Technicians open a switchgear cabinet on a machine's deck from above, by hand, often. Design its cover.

Seen from above, the cabinet has six sides: three wide ones with outer faces 270 mm from the middle, and three narrow ones between them at 295 mm. The wide walls have flat rims on top, folded inward with an outside radius of 4 mm; the narrow walls end 2 mm lower.

Fixing points: three M5 threads in the rims, 252 mm from the middle, one on each wide side.

Fittings on one narrow side rise to 10 mm below the rims. When the machine is lowered, moving parts come to 300 mm above them.

Falling dust must stay out, and a hand may lean on the cover. It needs an M5 earth connection inside, near one narrow wall, where the wire reaches. Painted. 40 a year.

Dust falls from above, so the lid needs an edge that overlaps the walls. It is a six-sided sheet of 2 mm DC01 with a skirt bent down on every side.

The skirts' inner faces stand 0.5 mm outside the walls, at 270.5 and 295.5 mm from the middle. This lets the lid drop on by hand even with a coat of paint. They reach 8 mm below the rims and cover the lower narrow walls by 6 mm. This ends them 2 mm above the fittings on one side. Skirts 2 mm deeper would leave no gap there, and one folded slightly too deep would hold the lid off its rims. Each skirt is only as long as its side, so the corners stay open and need no welding.

The skirts also stiffen the sheet against a leaning hand. At about 4.6 kg, one person lifts it easily.

Three 5.5 mm holes lie over the threads in the rims. A 5 mm hole near a narrow wall takes a press-in earth stud. The blank is laser cut and the skirts are folded on a press brake.

CAD program (CadQuery, mm):

```python
"""Lid. Underside on z = 0, with a skirt on each of its six sides."""

import math
import cadquery as cq

WELLS = (0, 120, 240)
SHEET, BEND_R = 2, 2
NARROW_AT = 295
WIDE_AT = 270
SKIRT = 10  # from the lid's top; ends 2 above the fittings on one narrow wall
RIM_SCREW_AT, LID_PLAY = 252, 0.5
STUD_D = 5
LID_STUD_AT = (-225, 60)
CLEAR = {3: 3.4, 4: 4.5, 5: 5.5, 6: 6.6, 8: 9}


def sin(a):
    return math.sin(math.radians(a))


def cos(a):
    return math.cos(math.radians(a))


def turned(x, y, angle):
    return x * cos(angle) - y * sin(angle), x * sin(angle) + y * cos(angle)


def meet(one, other):
    """Where two lines cross; a line is (direction of its normal, distance from the middle)."""
    (a, d), (b, e) = one, other
    return turned(d, (e - d * cos(b - a)) / sin(b - a), a)


def bounded(lines):
    """The corners (x, y) of the figure that these lines bound, in their order."""
    return [meet(a, b) for a, b in zip(lines, lines[1:] + lines[:1])]


def hexagon(wide, narrow):
    return bounded([(a, narrow if a % 120 else wide) for a in range(0, 360, 60)])


OUT_R = BEND_R + SHEET
LID_WIDE, LID_NARROW = WIDE_AT + LID_PLAY - BEND_R, NARROW_AT + LID_PLAY - BEND_R
LID_FLAT = hexagon(LID_WIDE, LID_NARROW)
LID_FIXINGS = [turned(RIM_SCREW_AT, 0, a) for a in WELLS]

lid = cq.Workplane("XY").polyline(LID_FLAT).close().extrude(SHEET)
for start, end in zip(LID_FLAT, LID_FLAT[1:] + LID_FLAT[:1]):
    along = cq.Vector(*start) - cq.Vector(*end)
    outward = cq.Vector(0, 0, 1).cross(along)
    skirt = (
        cq.Workplane(cq.Plane(origin=(*end, 0), xDir=outward, normal=along))
        .moveTo(0, SHEET)
        .threePointArc((OUT_R * sin(45), OUT_R * cos(45) - BEND_R), (OUT_R, -BEND_R))
        .lineTo(OUT_R, SHEET - SKIRT)
        .lineTo(BEND_R, SHEET - SKIRT)
        .lineTo(BEND_R, -BEND_R)
        .threePointArc((BEND_R * sin(45), BEND_R * cos(45) - BEND_R), (0, 0))
        .close()
        .extrude(along.Length)
    )
    lid = lid.union(skirt)

lid = lid.cut(cq.Workplane("XY").pushPoints(LID_FIXINGS).circle(CLEAR[5] / 2).extrude(SHEET))
lid = lid.cut(cq.Workplane("XY").pushPoints([LID_STUD_AT]).circle(STUD_D / 2).extrude(SHEET))

result = lid
```
